We need the outer left member of a welded top frame that carries a moving bridge on four posts. Take the middle of its length as datum.

Two 240 mm square pads, at ±1,025 mm, carry it from below. Brace pads meet its underside at ±382. A 12.7 mm track plate lies on top, 76.2 mm above the pads. Cross ties, 76.2 mm square, butt against its inner face at ±1,106.9. The frame is 2,290 mm long over 3 mm end closures, which will be welded on.

The bridge puts up to 650 N on it, anywhere along the track. It may sag 0.6 mm between the posts, not counting the braces. Indoors, painted, ten a year.

The pads and the track plate set the height at 76.2 mm, and the ties want a flat face of the same height. A square tube gives both, and ten a year need no more than a saw. I take 76.2 x 76.2 x 3.96 mm in S235, which welds to everything around it.

The clear span between the post pads is 2,050 - 240 = 1,810 mm. With I = 0.96 x 10⁶ mm⁴, 650 N at mid-span gives 650 x 1,810³ / (48 x 205,000 x 0.96 x 10⁶) = 0.4 mm. The braces only improve on that.

The length is 2,283.9 mm, which leaves room for the two closures. These seal the tube, so a 4.5 mm vent in the underside lets hot air out during welding. It sits 571 mm from the middle, in the open stretch between brace pad and post pad.

The model, in build123d:

```python
"""Left beam."""

from build123d import *

T3 = 3.04
TUBE_CORNER = 1.5  # outer radius, in walls
CENTRE = [(0, 0)]
POST_Y = 1025
BEAM_TUBE = (76.2, 76.2, 3.96)
POST_CAP = 240
FRAME_Y = POST_Y + POST_CAP / 2


def span(s):
    return (min(s), max(s)) if isinstance(s, tuple) else (-s / 2, s / 2)


def spot(axis, level, point):
    u, v = point
    return {"x": (level, u, v), "y": (u, level, v), "z": (u, v, level)}[axis]


def shifted(points, du=0, dv=0):
    return [(u + du, v + dv) for u, v in points]


def rounded(u, v, radius, at=CENTRE):
    (a, b), (c, d) = span(u), span(v)
    with BuildSketch() as sketch:
        with Locations(*shifted(at, (a + b) / 2, (c + d) / 2)):
            RectangleRounded(b - a, d - c, radius)
    return sketch.sketch


def prism(sketch, axis, along, mode=Mode.ADD):
    a, b = span(along)
    plane = {"x": Plane.YZ.offset(a), "y": Plane.XZ.offset(-b), "z": Plane.XY.offset(a)}[axis]
    extrude(plane * sketch, amount=b - a, dir=plane.z_dir, mode=mode)


def boss(d, axis, along, at=CENTRE, mode=Mode.ADD):
    a, b = span(along)
    with Locations(*[spot(axis, (a + b) / 2, point) for point in at]):
        Cylinder(d / 2, b - a, rotation={"x": (0, 90, 0), "y": (-90, 0, 0), "z": (0, 0, 0)}[axis], mode=mode)


def holes(d, axis, along, at=CENTRE):
    boss(d, axis, along, at, Mode.SUBTRACT)


def tube(section, length, vent=True):
    """Rectangular tube along x; a vent in its underside lets the air out in welding."""
    width, height, wall = section
    prism(rounded(width, height, TUBE_CORNER * wall), "x", length)
    prism(rounded(width - 2 * wall, height - 2 * wall, (TUBE_CORNER - 1) * wall), "x", length, Mode.SUBTRACT)
    if vent:
        holes(4.5, "z", (-height / 2, 0), [(length / 4, 0)])


with BuildPart() as beam:
    tube(BEAM_TUBE, 2 * (FRAME_Y - T3))

result = beam.part
```
